Design the second compound gear of a servo's train. It turns directly above the motor, whose pinion lies under a fixed hood that this gear must cover. Heights are from the underside of its large wheel.
- Axis: fixed 3 mm hardened pin standing on the hood. The hood is 9.7 mm across at 0, and its flat top is at 4.25. A bush stops the gear at 12.65.
- Driven by a 13-tooth pinion, module 0.4, shift +0.4, 14.4 mm away, reaching up to 2.7. Ratio 59:13, backlash 0.1.
- Drives a 36-tooth wheel, module 0.6, shift -0.4, 14.4 mm away, from 8.9 to 11.9. Ratio 3:1, backlash 0.08.
- Pressure angle 20°.
- Between 2.75 and 8.9, another gear comes within 8.87 mm of the axis.
- 0.5 N m at stall, 480 rpm, greased.
- 20,000 a year.

The hood is in the way of an ordinary hub, so the hub becomes a cup. It is 14.4 mm outside and 11 mm inside, clears the hood all round and stays inside the 8.87 mm radius left by the neighbouring gear.

A small boss in the cup's ceiling runs on the hood's flat top. The 59-tooth wheel is a 2.2 mm rim round the cup's mouth. The 12-tooth pinion rises from the cup's top.

At stall the pinion sees 0.5 N m / 3.6 mm = 139 N on 3 mm of width, roughly 260 MPa at the root, which calls for case-hardened steel. Turning the cup and hobbing a pinion hard against it would be slow and would need a run-out gap. Metal injection moulding gives cup, wheel and pinion together.

The cup's walls have 1° of draft. The bore is finished to 3.03 mm after hardening, and the pinion's upper tips are bevelled, because the next gear is lowered over them.

The part in CadQuery (millimetres):

```python
"""Second gear. Wheel, pinion and the cup that covers the hood, metal-injection moulded as one. Drawn finished, with stock at 0; a value above 0 gives the moulding, with that much left on the bore's wall and on the top for grinding."""

from math import acos, cos, pi, radians, sin, tan
import cadquery as cq

EDGE_R = 0.4
MESH_2 = (0.4, 13, 59, 0.1)
MESH_3 = (0.6, 12, 36, 0.08)
SHIFT, PINION_BACKLASH, PRESSURE_ANGLE = 0.4, 0.02, 20  # pinions are shifted out, wheels in; the wheels take the rest of the backlash
GEAR_2_Z, WHEEL_2_Z = (43.95, 52), (39.65, 41.85)
THRUST_D = 6
THRUST_DRAFT = 10
CUP_D, CUP_BORE, CUP_CEILING_Z, CUP_TOP_Z = 14.4, 11, 44.4, 46.6  # second gear's raised hub
GEAR_BORE = 3.03
LEAD_IN = 0.3
SHAFT_R = 0.8


def rising(z):
    """A workplane at height z, for what is extruded upward."""
    return cq.Workplane("XY", origin=(0, 0, z))


def hanging(z):
    """A workplane at height z, for what is extruded downward; its y runs the other way."""
    return cq.Workplane(cq.Plane(origin=(0, 0, z), xDir=(1, 0, 0), normal=(0, 0, -1)))


def span(heights):
    return heights[1] - heights[0]


def pinion(mesh):
    return dict(module=mesh[0], count=mesh[1], shift=SHIFT, angle=PRESSURE_ANGLE, backlash=PINION_BACKLASH, root=0.3)


def wheel(mesh):
    return dict(module=mesh[0], count=mesh[2], shift=-SHIFT, angle=PRESSURE_ANGLE, backlash=mesh[3] - PINION_BACKLASH, root=0.3)


def tip_d(gear):
    return gear["module"] * (gear["count"] + 2 + 2 * gear["shift"])


def root_d(gear):
    return gear["module"] * (gear["count"] - 2.5 + 2 * gear["shift"])


def teeth(gear, z=0):
    """Outline at height z of involute teeth with round roots, the first on +x."""
    module, count, angle = gear["module"], gear["count"], radians(gear["angle"])
    base, root, tip = module * count / 2 * cos(angle), root_d(gear) / 2, tip_d(gear) / 2
    foot = max(base, root + gear["root"] * module)
    thickness = module * (pi / 2 + 2 * gear["shift"] * tan(angle)) - gear["backlash"]
    involute = lambda a: tan(a) - a
    half = lambda r: thickness / (module * count) + involute(angle) - involute(acos(min(base / r, 1)))
    at = lambda r, a: (r * cos(a), r * sin(a))
    radii, pitch = [foot + (tip - foot) * (k / 4) ** 1.5 for k in range(5)], 2 * pi / count
    outline = rising(z)
    for middle in (k * pitch for k in range(count)):
        outline = (
            outline.spline([at(r, middle - half(r)) for r in radii])
            .threePointArc(at(tip, middle), at(tip, middle + half(tip)))
            .spline([at(r, middle + half(r)) for r in reversed(radii)])
            .threePointArc(at(root, middle + pitch / 2), at(foot, middle + pitch - half(foot)))
        )
    return outline.close()


def bevelled_pinion(mesh, start, end):
    """Teeth between two heights, with a lead-in at the end that slides into mesh."""
    tip, way = tip_d(pinion(mesh)) / 2, 1 if end > start else -1
    lead_in = (
        cq.Workplane("XZ")
        .polyline([(tip - LEAD_IN, end), (tip + LEAD_IN, end - 2 * way * LEAD_IN), (tip + LEAD_IN, end)])
        .close()
        .revolve(360, (0, 0, 0), (0, 1, 0))
    )
    return teeth(pinion(mesh), min(start, end)).extrude(abs(end - start)).cut(lead_in)


stock = 0.0

foot, ceiling, cup_top, top = (z - WHEEL_2_Z[0] for z in (GEAR_2_Z[0], CUP_CEILING_Z, CUP_TOP_Z, GEAR_2_Z[1]))

cup = rising(0).circle(CUP_D / 2).extrude(cup_top, taper=1).faces(">Z").edges().fillet(SHAFT_R)
bore = rising(0).circle(CUP_BORE / 2).extrude(ceiling, taper=1)
thrust = hanging(ceiling).circle(THRUST_D / 2).extrude(ceiling - foot, taper=THRUST_DRAFT)

gear = (
    cup.union(teeth(wheel(MESH_2)).extrude(span(WHEEL_2_Z)))
    .cut(bore)
    # the circles where the cup meets the wheel and where the bore meets its ceiling
    .edges(cq.selectors.BoxSelector((-1, -1, span(WHEEL_2_Z) - 0.5), (1, 1, ceiling + 0.5)))
    .fillet(EDGE_R)
    .union(thrust)
    .union(bevelled_pinion(MESH_3, cup_top, top + stock))
    .copyWorkplane(hanging(foot))
    .cskHole(GEAR_BORE - 2 * stock, GEAR_BORE + 2 * LEAD_IN, 90, depth=top)
)

result = gear
```
